The belt of a worn walking aid is screwed to a metal back plate, and the wearer feels the screws. Pad the belt's inner face on both sides of the spine: two pads a unit, 2,000 a year.

Datum: the spine line and the belt's lower edge. On each side two screws sit 43 mm from the spine, at heights 9 and 77 mm. Their heads are 7.6 mm across and reach 4.2 mm above the belt, on a metal strip 14 mm wide and 2 mm thick that joins them. They must stay reachable with a key, because the belt comes off for washing. A harness yoke 34 mm wide slides up and down on the spine line between the pads and must not catch. The belt is flat for 60 mm on each side of the spine and then curves; it is 97 mm high. The pads are washed with the belt.

The pad has to stand higher than the screw heads, stay clear of the yoke and lie on the flat part of the belt. Foam 6 mm thick leaves the heads 1.8 mm below its surface, and it gives way over the metal strip.

The inner edge is 19 mm from the spine, which leaves the yoke 2 mm on each side. So the two pads also guide it. The outer edge is at 58 mm, just before the belt begins to curve, so the pad needs no shaping and can be die cut flat. It is 39 mm wide and 92 mm high, nearly the full height of the belt.

Two wells of 10 mm lie over the screws. A key passes through them, and the belt can be taken off with its pads still sewn on. The outer corners are rounded by 10 mm, so that they don't curl under the wearer's clothes, the inner ones by 4 mm.

The model, in build123d:

```python
"""Lumbar pad. x = 0 is the spine line; the belt's lower edge lies at y = 458."""

import math
from build123d import *

def sin(degrees):
    return math.sin(math.radians(degrees))


def cos(degrees):
    return math.cos(math.radians(degrees))


def tan(degrees):
    return math.tan(math.radians(degrees))


BELT_SCREW_X = 43
BELT_ROWS = (467, 535)
BELT_SCREWS = [(way * BELT_SCREW_X, y) for y in BELT_ROWS for way in (1, -1)]
PAD_THICK = 6
PAD_WELL = 10  # round each of the belt's screws
YOKE = [(17, 472, 4), (17, 757, 70), (57.5, 833, 3), (24, 837, 3), (0, 812, 16)]


def outline(corners):
    """A face from corners (x, y[, radius])."""
    runs = []
    for before, here, after in zip([corners[-1], *corners], corners, [*corners[1:], corners[0]]):
        p = Vector(here[:2])
        a, b = (Vector(before[:2]) - p).normalized(), (Vector(after[:2]) - p).normalized()
        radius, half = here[2] if len(here) > 2 else 0, a.get_angle(b) / 2
        runs.append((p + a * (radius / tan(half)), p + (a + b).normalized() * (radius / sin(half) - radius), p + b * (radius / tan(half))) if radius else (p,))
    edges = []
    for run, following in zip(runs, [*runs[1:], runs[0]]):
        edges += [Edge.make_three_point_arc(*run)] if len(run) > 1 else []
        edges += [Edge.make_line(run[-1], following[0])] if (run[-1] - following[0]).length > 1e-6 else []
    face = Face(Wire(edges))
    return face if face.normal_at().Z > 0 else -face


def rectangle(x0, y0, x1, y1, radius=0):
    return [(x, y, radius) if radius else (x, y) for x, y in ((x0, y0), (x1, y0), (x1, y1), (x0, y1))]


def allowance(bend, thickness):
    """Flat length of a bend: (point on its middle line, heading square to that line, angle, inner radius)."""
    return math.radians(abs(bend[2])) * (bend[3] + thickness / 2)


def rolled(zone, thickness, angle, radius):
    """A flat face between x = 0 and the bend's allowance, rolled about an axis along y."""
    up, middle = math.copysign(1, angle), radius + thickness / 2
    axis, half = Vector(0, 0, thickness / 2 + up * middle), abs(angle) / 2

    def cast(p, distance):  # along the radius, onto a plane square to the middle of the bend
        turn = math.degrees(p.X / middle)
        return axis + Vector(0, p.Y, 0) + Vector(sin(turn), 0, -up * cos(turn)) * (distance / cos(turn - half))

    def image(distance):
        return Wire([Edge.make_line(cast(e @ 0, distance), cast(e @ 1, distance)) if e.geom_type == GeomType.LINE and min(abs((e % 0).X), abs((e % 0).Y)) < 1e-7
                     else Edge.make_spline([cast(e @ (k / 8), distance) for k in range(9)], parameters=list(range(9))) for e in zone.outer_wire().order_edges()])

    box = zone.bounding_box()
    drum = Plane(axis + Vector(0, box.min.Y - 1, 0), x_dir=(-sin(half), 0, up * cos(half)), z_dir=(0, 1, 0))
    tube = Solid.make_cylinder(radius + thickness, box.size.Y + 2, drum) - Solid.make_cylinder(radius, box.size.Y + 2, drum)
    return (tube & Solid.make_loft([image(radius * cos(half) * 0.8), image(radius + thickness + 1)], ruled=True)).solids()


def cut_across(faces, frame):
    """Flat faces behind and ahead of a frame's y axis."""
    sides = [frame * outline(rectangle(x, -2000, x + 2000, 2000)) for x in (-2000, 0)]
    return [[part for found in (face & side for face in faces) if found for part in found.faces()] for side in sides]


def folded(blank, thickness, *chains):
    """Cloth from its blank. Each chain of bends leads away from the part that stays flat; a positive angle rolls toward +z."""
    solids, base = [], [blank]
    for chain in chains:
        place, rest = Location(), None
        for bend in chain:
            point, heading, angle, radius = bend
            length, parts = allowance(bend, thickness), math.ceil(abs(angle) / 60)
            frame = Pos(*point) * Rot(Z=heading) * Pos(X=-length / 2)
            if rest is None:
                base, rest = cut_across(base, frame)
            else:
                flats, rest = cut_across(rest, frame)
                solids += [place * Solid.extrude(face, (0, 0, thickness)) for face in flats]
            axis = Pos(Z=thickness / 2 + math.copysign(radius + thickness / 2, angle))
            for _ in range(parts):
                zones, rest = cut_across(rest, frame * Pos(X=length / parts))
                solids += [place * frame * solid for zone in zones for solid in rolled(frame.inverse() * zone, thickness, angle / parts, radius)]
                place = place * frame * axis * Rot(Y=-angle / parts) * axis.inverse() * (frame := frame * Pos(X=length / parts)).inverse()
        solids += [place * Solid.extrude(face, (0, 0, thickness)) for face in rest]
    solids += [Solid.extrude(face, (0, 0, thickness)) for face in base]
    faces = [(face, face.center(CenterOf.MASS)) for solid in solids for face in solid.faces()]
    skin = [face for face, at in faces if sum((at - other).length < 0.01 for _, other in faces) == 1]
    return Solid(Shell(skin)).fix()


def cloth(corners, thickness, *chains, holes=(), size=0):
    with BuildSketch() as blank:
        add(outline(corners))
        if holes:
            with Locations(*holes):
                Circle(size / 2, mode=Mode.SUBTRACT)
    with BuildPart() as part:
        add(folded(blank.face(), thickness, *chains) if chains else Solid.extrude(blank.face(), (0, 0, thickness)))
    return part.part


def pad_blank():
    """One on each side of the yoke, which slides up and down between them."""
    (x0, y0), (x1, y1) = (YOKE[0][0] + 2, 458), (58, 550)
    return [(x0, y0, 4), (x1, y0, 10), (x1, y1, 10), (x0, y1, 4)], PAD_THICK


result = cloth(*pad_blank(), holes=BELT_SCREWS[::2], size=PAD_WELL)
```
